Please design the hinged root of a robot thumb's last segment. Origin: the tip joint's axis; z to the tip, y to the back.

The joint's pin, 1.98 mm, is held in two cheeks 13.1 mm apart. A second such pin at (y -10.3, z 1) joins two bars outside your piece and, in the middle, a drive link 5.2 mm wide with a head of 1.7 mm radius. The link comes from below and pulls up to 164 N. A thin sensor tail passes beside it.

On top sits a plastic seat. Its lower face runs from (3.6, 3.3) to (-14.5, 5.5). Its socket is 9.1 mm wide at the closed end, z 15.6, with 0.8 mm corners; there it spans y -10 to -2.3, and its back wall leans 10° toward the pad. An M2 screw enters from the back at z 11. The pad takes 10 N at z 21.

One per hand, 1,000 a year.

The root turns the link's pull into a turning tip, so its two pin holes matter most. It is 12.8 mm wide, with 0.15 mm of play to each cheek. A slot 5.5 mm wide, open to the front, lets in the link and the sensor tail. It leaves two ears of 3.65 mm. On them the pin presses with 164 N / (2 × 3.65 × 2 mm), about 11 MPa, which suits a greased joint in 42CrMo4.

Ears, slot and a leaning tang in one small steel piece would take several milling set-ups. I cast it in investment, ream the holes to 2.03 mm and blacken it.

The tang is 9 mm wide and 4 mm thick, and lies along the socket's back wall, where the M2 screw draws the seat against it. It ends at z 15.5, just short of the socket's end. Its edges are rounded to 0.9 mm so that they clear the socket's corners.

The part in FreeCAD (millimetres):

```python
"""Thumb root."""

import math

import FreeCAD as App
import Part
from FreeCAD import Vector


class Bore:
    def __init__(self, d, at, along, depth, kind="drill", mouth=0):  # kind: drill, flat (bottomed), ream or tap; mouth: countersink or lead-in
        self.d, self.at, self.along, self.depth, self.kind, self.mouth = d, at, along, depth, kind, mouth


class Tip:
    def __init__(self, hem, tang_y, tang_w):
        self.hem, self.tang_y, self.tang_w = hem, tang_y, tang_w


FRONT = (0, -1, 0)
PITCH = {1.6: 0.35, 2: 0.4, 2.5: 0.45, 3: 0.5, 4: 0.7, 2.845: 0.635, 10: 0.75}  # ISO coarse threads, No. 4-40 UNC, M10 fine
PIN = 2
RUN = 0.03
LEAD_IN = 0.3  # at the mouth of a fit
SIDE_PLAY = 0.15  # a side, between cast faces
LINK_W = 5.2
TIPS = {
    "thumb": Tip(((3.6, 3.3), (-14.5, 5.5)), -0.6, 9),
}
TANG_R = 0.9
TANG_T, TANG_FOOT, TANG_TOP, TANG_LEAN, TANG_SCREW_Z = 4, 6, 15.5, 10, 11
THUMB_JOINT, THUMB_LUG = (5, 66), (-5.3, 67)
THUMB_ROOT_W = 12.8


def outline(*circles):
    """The face in (y, z) inside a belt that runs anticlockwise round circles (y, z, r): r > 0 bulges, none a corner."""
    ring = [(Vector(0, c[0], c[1]), c[2] if len(c) > 2 else 0) for c in circles]
    runs = []
    for (a, ra), (b, rb) in zip(ring, ring[1:] + ring[:1]):
        turn = math.atan2(b.z - a.z, b.y - a.y) - math.acos((ra - rb) / (b - a).Length)
        out = Vector(0, math.cos(turn), math.sin(turn))
        runs.append((a + out * ra, b + out * rb, turn))
    edges = []
    for (a, b, turn), (c, _, next_turn), (centre, r) in zip(runs, runs[1:] + runs[:1], ring[1:] + ring[:1]):
        edges.append(Part.LineSegment(a, b).toShape())
        if r > 0:
            middle = turn + (next_turn - turn) % (2 * math.pi) / 2
            edges.append(Part.Arc(b, centre + Vector(0, math.cos(middle), math.sin(middle)) * r, c).toShape())
    return Part.Face(Part.Wire(edges))


def across(face, width):
    return face.translated(Vector(-width / 2, 0, 0)).extrude(Vector(width, 0, 0))


def core_depth(hole):
    """A tap's hole is drilled two pitches deeper than its thread."""
    return hole.depth + 2 * PITCH[hole.d]


def cut_holes(shape, holes):
    for hole in holes:
        at, along = Vector(*hole.at), Vector(*hole.along)
        shape = shape.cut(Part.makeCylinder(hole.d / 2, hole.depth, at, along))
        if hole.kind == "tap":
            shape = shape.cut(Part.makeCylinder((hole.d - PITCH[hole.d]) / 2, core_depth(hole), at, along))
        if hole.mouth:
            shape = shape.cut(Part.makeCone(hole.mouth / 2 + 0.3, hole.d / 2, (hole.mouth - hole.d) / 2 + 0.3, at - along * 0.3, along))
    return shape


def pivot(at, width, d=PIN + RUN, side=1, lead=LEAD_IN):
    """A reamed hole across a link; its pin comes in from that side in x."""
    return Bore(d, (side * width / 2, *at), (-side, 0, 0), width, "ream", d + 2 * lead)


def hem_z(tip, y):
    (y0, z0), (y1, z1) = tip.hem
    return z0 + (z1 - z0) * (y - y0) / (y1 - y0)


def tang_back(tip, z):
    return tip.tang_y - (z - TANG_FOOT) * math.tan(math.radians(TANG_LEAN))


def tang_corners(tip):
    """From the hem behind the tang, over its top, to the hem before it."""
    rise = hem_z(tip, 1) - hem_z(tip, 0)
    low, top = hem_z(tip, tang_back(tip, 0)) / (1 + rise * math.tan(math.radians(TANG_LEAN))), tang_back(tip, TANG_TOP)
    return [(tang_back(tip, low), low), (top, TANG_TOP), (top - TANG_T, TANG_TOP), (tip.tang_y - TANG_T, hem_z(tip, tip.tang_y - TANG_T))]


def tang_screw(tip):
    return Bore(2, (0, tang_back(tip, TANG_SCREW_Z) + 0.3, TANG_SCREW_Z), FRONT, TANG_T + 0.8, "tap")


def tang_edges(root, tip):
    """Along the tang and round its top."""
    return [e for e in root.Edges if e.CenterOfMass.z > hem_z(tip, e.CenterOfMass.y) + 0.1]


THUMB_LUG_ON_TIP = (THUMB_LUG[0] - THUMB_JOINT[0], THUMB_LUG[1] - THUMB_JOINT[1])
THUMB_ROOT_HOLES = [pivot((0, 0), THUMB_ROOT_W, side=-1), pivot(THUMB_LUG_ON_TIP, THUMB_ROOT_W, side=-1), tang_screw(TIPS["thumb"])]


def thumb_root_outside():
    tip = TIPS["thumb"]
    root = across(outline((0, 0, 2.6), (2.2, hem_z(tip, 2.2)), (-12, hem_z(tip, -12)), (*THUMB_LUG_ON_TIP, 2.4)), THUMB_ROOT_W)
    tang = across(outline(*tang_corners(tip), (-2, 2)), tip.tang_w)
    root = root.fuse(tang).removeSplitter()
    return root.makeFillet(TANG_R, tang_edges(root, tip))


def thumb_root_slot():
    """For the drive link and the sensor lead."""
    width = LINK_W + 2 * SIDE_PLAY
    slot = Part.makeBox(width, 24, 13, Vector(-width / 2, -30, -5))
    return slot.makeFillet(1.6, [e for e in slot.Edges if e.BoundBox.ZLength > 12])


root = thumb_root_outside().cut(thumb_root_slot())
root = cut_holes(root, THUMB_ROOT_HOLES)

result = root.removeSplitter()
Part.show(result)
```
